- Stops dirt from slipping past behind a robot vacuum cleaner's suction mouth, and guides it inward.
- Holder: a plate with its underside 7 mm and its top 10 mm above the floor; another flat part covers the top.
- Slot through the plate: 1.4 mm wide. A rebate along its top is 3.9 mm wide and 1.2 mm deep.
- Course of the slot, from the centre of the mouth, y forward: (-60, 14), (-44, -13), (44, -13), (60, 14).
- The robot drives both ways at 0.28 m/s, over hard floor, rugs and 6 mm sills. It must not be held back or lifted.
- 100,000 a year; replaceable.

Sills are higher than the gap I want under the blade, so it has to fold both ways and spring back. TPE does that, and it moulds in one shot.

The blade is 1.2 mm thick at its root, in the slot. Below the plate it is 0.45 and tapers to about 0.34 at the tip, which makes the tip the softest part and gives the mould its draft. It hangs 6.4 mm below the plate and ends 0.6 above the floor. Touching would catch more fine dust, but it would also drag all the time and wear.

The highest sill sets the thickness below the plate. A 6 mm sill leaves 1.0 mm there. A blade that kept its slot thickness would be 1.14, so even folded flat it would jam by 0.14 and drag on the robot or lift it. In reverse the blade folds inward and lies double at the two corners of its course: 0.8 mm would make 1.6 there, and 0.45 makes 0.9, which passes. Thin also means gentle. In TPE of 50 Shore A, the long middle part bent into that gap pushes up with about 2 N; at 0.8 mm it would be some 19 N, nearly the robot's weight.

Round a corner the blade can't fold flat in one piece, so it is slit there up to the plate. The slits are 0.6 mm wide at the tip, no wider than the gap under the blade, and narrow upward to leave the mould.

Its course is a shallow trough, open to the front, so grit pushed along by the blade drifts toward the mouth.

A head 3.6 mm wide and 1.2 deep fills the rebate and can't pass the 1.4 mm slot. The cover above traps it, so a worn blade is changed without glue. The mould parts in the head and is gated at its middle.

The part in FreeCAD (millimetres):

```python
"""Scraper, as it hangs in the robot: z = 0 is the floor, +y is forward, and the centre of the mouth is at x = 0, y = 8.
FLOOR_Z is the top of the plate that holds it, NOZZLE_Z its underside."""

import math

import FreeCAD as App
import Part
from FreeCAD import Vector

DRAFT = 1.0
FLOOR_Z, NOZZLE_Z = 10.0, 7.0
LIP_T, LIP_DRAFT, SLIT_W = 0.45, 0.5, 0.6  # the blade below the plate: two layers pass over a 6 mm sill
SCRAPER_PATH, SCRAPER_T, SCRAPER_HEAD, SCRAPER_Z = ((-60.0, 22.0), (-44.0, -5.0), (44.0, -5.0), (60.0, 22.0)), 1.2, (3.6, 1.2), 0.6


def strip(path, width, wide, narrow, draft=0.0):
    """A band with round ends along a polyline, from the level wide to the level narrow, losing size by the draft."""
    points = [Vector(x, y, 0) for x, y in path]
    ring = points + points[-2:0:-1]  # out along one side and back along the other
    loss = abs(narrow - wide) * math.tan(math.radians(draft))
    levels = (Vector(0, 0, wide), Vector(0, 0, narrow))
    faces, corners = [], []
    outlines = ([], [])

    for i, point in enumerate(ring):
        u = (point - ring[i - 1]).normalize()
        v = (ring[(i + 1) % len(ring)] - point).normalize()
        n_u, n_v = Vector(u.y, -u.x, 0), Vector(v.y, -v.x, 0)
        angle = math.degrees(u.getAngle(v))
        if u.cross(v).z < -1e-9:
            # an inner corner is sharp at the wide level and rounds off with the draft
            pivot = point + (n_u + n_v) * (width / 2 / (1 + u.dot(v)))
            radii = (0.0, -loss)
            axis = Vector(0, 0, -1)
        else:
            pivot = point
            radii = (width / 2, width / 2 - loss)
            axis = Vector(0, 0, 1)
        n_mid = App.Rotation(axis, angle / 2).multVec(n_u)
        start = [pivot + n_u * r + z for r, z in zip(radii, levels)]
        middle = [pivot + n_mid * r + z for r, z in zip(radii, levels)]
        end = [pivot + n_v * r + z for r, z in zip(radii, levels)]
        corners.append((start, middle, end, radii))
        if any(abs(r) > 1e-7 for r in radii):
            faces.append(Part.makeLine(start[0], start[1]).revolve(pivot, axis, angle))

    for i, (start, middle, end, radii) in enumerate(corners):
        following = corners[(i + 1) % len(corners)][0]
        faces.append(Part.Face(Part.makePolygon([end[0], following[0], following[1], end[1], end[0]])))
        for k in (0, 1):
            if abs(radii[k]) > 1e-7:
                outlines[k].append(Part.Arc(start[k], middle[k], end[k]).toShape())
            outlines[k].append(Part.makeLine(end[k], following[k]))

    faces += [Part.Face(Part.Wire(edges)) for edges in outlines]
    shell = Part.makeCompound(faces)
    shell.sewShape()
    return Part.makeSolid(shell.Shells[0])


width, height = SCRAPER_HEAD
head = strip(SCRAPER_PATH, width, FLOOR_Z, FLOOR_Z - height)
neck = strip(SCRAPER_PATH, SCRAPER_T, FLOOR_Z - height, NOZZLE_Z, DRAFT)
lip = strip(SCRAPER_PATH, LIP_T, NOZZLE_Z, SCRAPER_Z, LIP_DRAFT)
# a slit at each corner lets the three lengths fold by themselves
for x, y in SCRAPER_PATH[1:3]:
    lip = lip.cut(strip([(x, y - 2), (x, y + 2)], SLIT_W, SCRAPER_Z, NOZZLE_Z, LIP_DRAFT))

result = head.fuse(neck).fuse(lip).removeSplitter()
Part.show(result)
```
